Needed: the front half of a robot's hood wall, 20 a year. Datum: slew axis and ground; x right, y ahead, z up. Under a deck at z = 399 it follows a plan 530 wide with its front at y = 85 and corners cut at 30, back to a seam at y = −240; the skirt ends at 104. Through the front pass M18 sensors at (±170, 150) and (130, 340), 22 mm fittings at (190, 315) and (190, 365), an M12 socket at (190, 268) and M25 vents at (−130, 180) and (−130, 375). Mudguards 41 wide, centred at x = ±230, reach up to 157. Each side needs an access opening 78 × 122 at (y −27, z 287) with M4 at ±46, part of a hatchway from y = −198.5 back, z 150 to 372, with M4 at y −190.5, z 142, 261 and 380, and skirt screws at z 117.5, y −90 and −210. Chlorine spray.

The wall carries little, must resist chlorine and has many holes at exact places. One sheet of 1 mm 316L stainless steel, with every hole laser-cut while flat, keeps them true to each other and leaves only four folds. 304 would miss the need for chlorine resistance: it pits where the spray dries on it, and soonest under washers, gaskets and sealant. 316L resists better but isn't immune, so the spray must still be rinsed off with water after use. The welds to the deck and the rear half take 316L filler, and their heat tint is pickled off, so that they don't resist less than the sheet.

All four folds are 45° and turn the same way, so the cut corners come from folding and need no welds. They also stiffen the thin front.

Sensor holes are 18.2 mm, fittings 22.3, vents 25.3. The arches leave 1.5 mm round the mudguards, to be filled with sealant; each runs into the cut corner. The hatchway is open at the seam, since the rear half completes it.

M4 can't be tapped in 1 mm, so those holes are 5.4 mm for pressed-in nuts: two at each side opening and three at each hatchway. The skirt's holes are 7 mm for M4 screws, which takes up the errors of two welded assemblies.

The part in CadQuery (millimetres):

```python
"""Front wall."""

import math

import cadquery as cq

CLINCH_HOLE = {3: 4.2, 4: 5.4, 5: 6.4, 6: 8.7}
HALF_WIDTH, FRONT, CORNER = 265, 85, 30
SEAM, SKIRT = -240, 104
HOOD_HOLE = 7
DECK_Z = 400
DECK_T = 1
WALL_T = 1  # stainless steel 316L, for the chlorine spray
DECK_UNDER = DECK_Z - DECK_T
DOOR_AT = (-27, 287)
DOOR = (106, 150)
DOOR_LAP = 14
DOOR_SCREWS = 92
HATCH = (322, 254)
HATCH_Z = 261
HATCH_LAP = 16
MULLION = 32
BREATHER_AT, BREATHER_HOLE = [(-130, z) for z in (375, 180)], 25.3  # M25; air enters low, and carries the batteries' gas out under the deck
CAMERA_AT = (130, 340)
FRONT_EYES = [(-170, 150), (170, 150)]
BEACON_AT = (190, 365)
SWITCH_AT, CHARGE_AT, BUTTON_HOLE = (190, 315), (190, 268), 22.3  # what is always live stands in the dry bay's front wall; 22 mm panel fittings
FLOOR_Z, FLOOR_T = 106, 1.5
FLOOR_TOP = FLOOR_Z + FLOOR_T
TUBE = 20
RAIL_Y = -295
RAIL_SCREWS = (-205, -85, 85, 205)
NOZZLE_HOLE = 12.2
WHEEL_D = 150
WHEEL_X = 230
WHEEL_SLOT = (37, 156)
GUARD_R = 80
GUARD_T = 1.8
ARCH_GAP = 1.5
ARCH_TOP = WHEEL_D / 2 + GUARD_R + GUARD_T + ARCH_GAP
PANEL_Y = -345
PANEL_T = 3
HATCH_AT = (PANEL_Y + PANEL_T / 2, HATCH_Z)
EYE_HOLE = 18.2


def bend_radius(t):
    return t if t < 3 else t + 1


def block(half, front, corner, radius):
    """A solid block ahead of the seam, with cut front corners and rounded bends."""
    plan = [(half, SEAM), (half, front - corner), (half - corner, front),
            (corner - half, front), (-half, front - corner), (-half, SEAM)]
    return (
        cq.Workplane("XY", origin=(0, 0, SKIRT))
        .polyline(plan).close()
        .extrude(DECK_UNDER - SKIRT)
        .edges("|Z and (not <Y)").fillet(radius)
    )


def drills(plane, points, d, depth, both=False):
    """Round pins that cut holes, along the plane's normal."""
    return cq.Workplane(plane).pushPoints(points).circle(d / 2).extrude(depth, both=both)


DOOR_HOLES = [(DOOR_AT[0] + s * DOOR_SCREWS / 2, DOOR_AT[1]) for s in (-1, 1)]
HOOD_HOLES = [(RAIL_Y + y, FLOOR_TOP + TUBE / 2) for y in RAIL_SCREWS]
HATCH_WINDOW = ((HATCH[0] - MULLION) / 2 - HATCH_LAP, HATCH[1] - 2 * HATCH_LAP)
HATCH_WINDOWS = [(HATCH_AT[0] + s * (HATCH_WINDOW[0] + MULLION) / 2, HATCH_AT[1]) for s in (-1, 1)]
HATCH_HOLES = [(i * (HATCH[0] - HATCH_LAP) / 6, j * (HATCH[1] - HATCH_LAP) / 2) for i in (-3, -1, 1, 3) for j in (-1, 0, 1) if j or abs(i) == 3]
HATCH_SCREWS = [(HATCH_AT[0] + u, HATCH_AT[1] + v) for u, v in HATCH_HOLES]


def hatchway():
    """The hatchway's two openings through both side walls; only what lies ahead of the seam falls in this half"""
    return (
        cq.Workplane("YZ")
        .pushPoints(HATCH_WINDOWS)
        .box(*HATCH_WINDOW, 2 * HALF_WIDTH)
        .edges("|X").fillet(8)
    )


def wheel_arches():
    """In plan: each runs from the front into a cut corner, and ends square to the sheet"""
    half = WHEEL_SLOT[0] / 2 + GUARD_T + ARCH_GAP
    inner, outer = WHEEL_X - half, WHEEL_X + half + WALL_T
    y = FRONT + HALF_WIDTH - CORNER - outer
    return (
        cq.Workplane("XY", origin=(0, 0, SKIRT))
        .polyline([(inner, FRONT + 5), (inner, y - 5), (outer - 5, y - 5), (outer + 5, y + 5), (outer + 5, FRONT + 5)])
        .close()
        .extrude(ARCH_TOP - SKIRT)
        .mirror("YZ", union=True)
    )


radius = bend_radius(WALL_T)
inner_corner = CORNER - WALL_T * (2 - math.sqrt(2))
door = (
    cq.Workplane("YZ")
    .pushPoints([DOOR_AT])
    .box(DOOR[0] - 2 * DOOR_LAP, DOOR[1] - 2 * DOOR_LAP, 2 * HALF_WIDTH)
    .edges("|X").fillet(5)
)

wall = (
    block(HALF_WIDTH, FRONT, CORNER, radius + WALL_T)
    .cut(block(HALF_WIDTH - WALL_T, FRONT - WALL_T, inner_corner, radius))
    .cut(door)
    .cut(drills("YZ", DOOR_HOLES, CLINCH_HOLE[4], HALF_WIDTH, both=True))
    .cut(drills("YZ", HOOD_HOLES, HOOD_HOLE, HALF_WIDTH, both=True))
    .cut(hatchway())
    .cut(drills("YZ", HATCH_SCREWS, CLINCH_HOLE[4], HALF_WIDTH, both=True))
    .cut(wheel_arches())
    .cut(drills("XZ", [CAMERA_AT, *FRONT_EYES], EYE_HOLE, -FRONT))
    .cut(drills("XZ", [CHARGE_AT], NOZZLE_HOLE, -FRONT))
    .cut(drills("XZ", BREATHER_AT, BREATHER_HOLE, -FRONT))
    .cut(drills("XZ", [SWITCH_AT, BEACON_AT], BUTTON_HOLE, -FRONT))
)

result = wall
```
